- Guides the lower end of an actuator's steel pinion in an aluminium bore, so that the two metals don't rub.
- The bore is 40 mm across, hard anodised and greased.
- The pinion's journal is 39.7 mm across. Its groove for this piece is 4 mm wide, with a root diameter of 37 mm.
- The piece has to get over the full journal to reach the groove.
- Side load: up to 1.3 kN, when the pinion runs against its end stop.
- Motion: a quarter turn to and fro. Temperature swings of 60 °C.
- Needed: 5,000 a year.

A slippery, stiff plastic that springs back suits this, so the band is moulded in acetal.

It is a ring of 37 mm bore and 39.9 mm outside, 3.8 mm wide. In the bore it has 0.05 mm a side, while the steel journal has 0.15 mm, so the plastic touches first. The load of 1.3 kN on 40 x 3.8 mm is 8.6 MPa.

A closed ring could not pass the journal, which is 2.7 mm larger than its bore. So the band is split, and opens by about 8.5 mm as it slides over. The gap is 2 mm at rest: a 60 °C rise lengthens the 119 mm band by some 0.8 mm, and it must not close up and jam.

CAD program (OpenSCAD, mm):

```openscad
// Pinion band.

$fn = 192;

LOW_D = 40;
BAND_T = 1.5;
BAND_W = 4;

bore = LOW_D - 2 * BAND_T;
outside = LOW_D - 0.1;
height = BAND_W - 0.2;
gap = 2;
eps = 0.01;

module ring(bore, outside, height) {
    difference() {
        cylinder(d = outside, h = height);
        translate([0, 0, -eps])
            cylinder(d = bore, h = height + 2 * eps);
    }
}

difference() {
    ring(bore, outside, height);
    translate([0, -gap / 2, -eps])
        cube([outside, gap, height + 2 * eps]);
}
```
